The centre frame of a small crewed multicopter has six upright posts of 6061 aluminium box, 120 × 80 mm outside with 3 mm walls, open at both ends. Inside, the opening is 114 × 74 mm with 0.5 mm corners. Ring beams 40 mm square land on the posts' flanks level with each end, and would push the thin box out of square. On two posts a landing leg, 95 mm off the post's axis, adds up to 5,500 N. Design the piece that keeps each end square. A flat deck lies over some of the ends, so nothing may stand proud. The frame lives outdoors, and rain gets into the posts. 120 are needed a year.

An open box end shears into a lozenge because only its corners resist. A flat plate across the opening stops that, since it is very stiff in its own plane.

I cut it by laser from 4 mm 6061-T6, the posts' own alloy, so it welds to them without trouble. At 113.8 × 73.8 mm it leaves 0.1 mm all round in a tube of true size. Extruded box this wide may be off by half a millimetre or more, so that size won't drop into every tube: measure the tubes first, and have the caps cut 0.2 mm under the smallest opening each way. Its 1 mm corners clear the post's 0.5 mm ones. It is welded all round, as deep as the 3 mm wall, and dressed flush for the deck.

If the whole 5,500 N crossed the plate at its drain hole, the shear would be 5,500 / (65.8 × 4) = 21 MPa, which is low even beside a weld. The 8 mm hole in the middle keeps water from standing in the post. Tumbling takes off the burrs.

The model, in build123d:

```python
"""Post cap. Keeps a post's end square under the ring beams and a side leg; TIG-welded all round, as deep as the wall is thick, and dressed flush."""

from build123d import *

POST_W = 120
POST_B = 80
POST_WALL = 3
POST_CAP_T, POST_CAP_GAP, POST_CAP_R, POST_DRAIN_D = 4, 0.1, 1, 8

inset = POST_WALL + POST_CAP_GAP
with BuildPart() as cap:
    with BuildSketch():
        RectangleRounded(POST_W - 2 * inset, POST_B - 2 * inset, POST_CAP_R)
    extrude(amount=POST_CAP_T)
    Hole(POST_DRAIN_D / 2)

result = cap.part
```
